A hollow shaft runs in two bearings, each held in an eccentric carrier. To tension a chain, a technician turns the outer carrier by hand; the inner one, out of reach, must turn with it so that the shaft stays square. This piece links the two through the shaft.

Zero is the inner carrier's far face. That carrier offers solid metal from 0 to 3.2 mm. The shaft follows from 3.5 to 33.5 mm, with a 3.8 mm bore, and spins at about 2,000 rpm round the piece, which stands still. The outer carrier offers metal from 33.95 to 36.6 mm, and a clamp disc covers it at 36.8 mm. Openings in both carriers will be cut to your section, with 0.06 mm of play.

It carries the torque of setting, with the chain slack. In use only the outer carrier is clamped, so the piece must also keep the inner one from turning: at peak the chain puts about 610 N on the inner bearing, whose centre lies 1.6 mm off the carrier's. Ten a year.

Only a 3.8 mm bore is available, and the piece must turn a carrier at each end without touching the shaft. A 3 mm hexagon does both as it comes from the bar: its corners measure 3.46 mm, which leaves 0.17 mm all round. A round rod would need flats or pins at both ends.

So it is drawn hexagon bar in 42CrMo4, sawn to 36 mm and blackened. Placed from 0.2 to 36.2 mm, it engages the inner carrier over 3 mm and the outer one over 2.25 mm, and stays 0.6 mm short of the clamp disc.

In use, if friction in the case holds nothing, the rod takes up to 610 N x 1.6 mm, about 1 N m. With a torsion modulus of 0.188 x 3³ = 5.1 mm³ that is about 190 MPa of shear. 42CrMo4 yields in shear at about 240 MPa even when annealed, and drawing raises that, so the rod holds.

Adhesive in the inner carrier keeps it from creeping along the shaft. The outer end stays free to slide into its opening when the case closes. There, 0.06 mm of play lets the inner carrier lag by about 2 deg, which is small beside the turn needed to tension the chain.

The model, in build123d:

```python
"""Carrier rod. Z = 0 is the inner carrier's face toward the outer one, 9.5 mm from the brief's zero; the rod runs from Z = -9.3 to 26.7."""

import math
from build123d import *

def polar(r, angle, at=(0, 0)):
    return at[0] + r * math.cos(math.radians(angle)), at[1] + r * math.sin(math.radians(angle))


def ring(r, count, first=0, at=(0, 0)):
    return [polar(r, first + 360 * k / count, at) for k in range(count)]


TIGHT = 0.008
BEARINGS = {"Motor": (5, 13, 4, 7.6), "Pulley": (6, 15, 5, 8.9), "First": (6, 19, 6, 10.2), "Second": (8, 22, 7, 12.5), "Joint": (17, 30, 7, 21.2)}
ROD = 3
ROD_Z = -9.3
FIRST = dict(shaft="first", throw=1.6, inner=BEARINGS["First"], outer=BEARINGS["Pulley"], z=19, journal=(6 + TIGHT, 19, 24), tight=TIGHT, hub=7.5,
             cup=24.5, body=22.5, nose=19, disc=21, boss=24, screw=2, screw_length=5, screw_r=7.5, key=4, spanner=2, lift=0, rod=36)


def rounded(corners):
    """The face inside corners (x, y) or (x, y, radius)."""
    points, ends, edges = [Vector(*c[:2]) for c in corners], [], []
    for k, (corner, p) in enumerate(zip(corners, points)):
        u, v = (points[k - 1] - p).normalized(), (points[(k + 1) % len(points)] - p).normalized()
        r, half = corner[2] if len(corner) > 2 else 0, math.radians(u.get_angle(v)) / 2
        ends.append((p + u * r / math.tan(half), p + v * r / math.tan(half)))
        if r:
            edges.append(Edge.make_three_point_arc(ends[-1][0], p + (u + v).normalized() * (r / math.sin(half) - r), ends[-1][1]))
    edges += [Edge.make_line(a[1], b[0]) for a, b in zip(ends, ends[1:] + ends[:1]) if (a[1] - b[0]).length > 1e-6]
    return Face(Wire(edges))


def hexagon(flats):
    return rounded(ring(flats / math.sqrt(3), 6))


def prism(face, z0, z1, mode=Mode.ADD, plane=Plane.XY):
    extrude(plane.offset(min(z0, z1)) * face, amount=abs(z1 - z0), dir=plane.z_dir, mode=mode)


size = FIRST

with BuildPart() as part:
    prism(hexagon(ROD), ROD_Z, ROD_Z + size["rod"])

result = part.part
```
